- Holds the adjustable stop screw that ends a slide table's outward stroke; one per product, 3,000 a year.
- Datum: floor of its seat in the housing's flank, and the housing's base.
- Seat: 1 mm deep, 11.1 mm long in the stroke direction. Two M4 threads, 5 and 13 up, 5.6 deep; M4 x 16 screws.
- Stop screw: M8 x 1, along the stroke, 9.5 out and 23.5 up, with a thin lock nut in front.
- The table's flank passes 1 mm out from the datum, from 18.7 up to 30. Don't touch it.
- Nothing above 30, nor more than 26 out.
- Blow: 480 N forward along the stop screw, every cycle.

The stop sits above and outside the fixing screws, so this is a short post on a foot. I make it 11 mm thick, which fills the seat and gives the M8 x 1 eleven turns of thread. Tightened against the seat's front wall, it can't be knocked forward.

At the upper fixing screw the blow bends it with 480 N x 10.5 mm = 5 N m. With the screw hole and head slot taken out, that is about 19 MPa, easy for 6061-T6.

Above 17.5 mm the inner face steps back by 2 mm, through a 2 mm radius, so the table passes with at least 0.8 mm to spare. The outside is 15.5 mm from the seat, leaving 2 mm beyond the stop's thread; the top is at 29.5.

One slot, 4 mm deep, sinks both screw heads. Outline and stop thread are milled in one set-up from flat bar, the slot from the side, and the piece is anodised.

CAD program (build123d, mm):

```python
"""Front bracket. Its seat lies on x = 0, its middle on y = 0."""

import math
from build123d import *

WIDTH = 50
FLANK = WIDTH / 2
LEAD_IN = 0.3  # chamfer at the mouth of the stop's hole
CLEAR = {2: 2.4, 4: 4.5}  # clearance holes
HEAD_ROOM = 7.5  # counterbores for M4 heads
DRILL_POINT = 140
SEAT_DEEP = 1  # depth of the bracket's seat in the housing's flank
BEVEL = 1.5  # outer upper edge
BRACKET_T, BRACKET_TOP, BRACKET_SINK = 11, 29.5, 4
FRONT_BRACKET_W, FRONT_BRACKET_UNDER, FRONT_BRACKET_BEVEL = 15.5, 0.5, 2
FRONT_BRACKET_KNEE, FRONT_BRACKET_STEP = 17.5, 2  # above the knee it stands clear of the table
FRONT_BRACKET_HOLES = (5, 13)
STOP_Z = 23.5  # at any angle the lock nut's corners stay under the table's top
FRONT_STOP_X = 33.5  # from the housing's middle; a socket 16.6 across goes on its nut
STOP_D = 8
RIGHT = (1, 0, 0)
FORWARD = (0, 1, 0)


def at(x, y, z, way):
    """A place whose own z points the given way."""
    return Plane((x, y, z), x_dir=(0, 1, 0) if way[0] else (1, 0, 0), z_dir=way).location


def across(y):
    """The cross section at y: sketch x is x, sketch y is z, and it extrudes rearward."""
    return Plane.XZ.offset(-y)


def turned(points):
    """A solid of revolution about z from (diameter, z) points."""
    with BuildPart() as solid:
        with BuildSketch(Plane.XZ):
            with BuildLine():
                Polyline(*[(d / 2, z) for d, z in points], close=True)
            make_face()
        revolve(axis=Axis.Z)
    return solid.part


def point_of(d):
    return d / 2 / math.tan(math.radians(DRILL_POINT / 2))


def hole(*steps, lead=LEAD_IN, pointed=False):
    """The room of a hole below z = 0: (diameter, depth) steps under a chamfered mouth."""
    points, top = [(0, 0)], -lead
    if lead:
        points.append((steps[0][0] + 2 * lead, 0))
    for d, deep in steps:
        points += [(d, top), (d, -deep)]
        top = -deep
    return turned(points + [(0, top - pointed * point_of(steps[-1][0]))])


def front_bracket_outline():
    step, bevel = FRONT_BRACKET_STEP, FRONT_BRACKET_BEVEL
    return [(0, FRONT_BRACKET_UNDER), (FRONT_BRACKET_W, FRONT_BRACKET_UNDER), (FRONT_BRACKET_W, BRACKET_TOP - BEVEL), (FRONT_BRACKET_W - BEVEL, BRACKET_TOP),
            (step + bevel, BRACKET_TOP), (step, BRACKET_TOP - bevel), (step, FRONT_BRACKET_KNEE + step), (0, FRONT_BRACKET_KNEE)]


low, high = FRONT_BRACKET_HOLES
with BuildPart() as bracket:
    with BuildSketch(across(BRACKET_T / 2)):
        Polygon(*front_bracket_outline(), align=None)
        with Locations((0, FRONT_BRACKET_KNEE + FRONT_BRACKET_STEP)):
            Circle(FRONT_BRACKET_STEP, mode=Mode.SUBTRACT)
    extrude(amount=BRACKET_T)
    with Locations(at(FRONT_STOP_X - FLANK + SEAT_DEEP, BRACKET_T / 2, STOP_Z, FORWARD)):
        add(hole((STOP_D, BRACKET_T)), mode=Mode.SUBTRACT)
    with BuildSketch(Plane.YZ.offset(FRONT_BRACKET_W)):
        with Locations((0, (low + high) / 2)):
            SlotCenterToCenter(high - low, HEAD_ROOM, rotation=90)
    extrude(amount=-BRACKET_SINK, mode=Mode.SUBTRACT)
    with Locations(*[at(FRONT_BRACKET_W, 0, z, RIGHT) for z in FRONT_BRACKET_HOLES]):
        Hole(CLEAR[4] / 2)

result = bracket.part
```
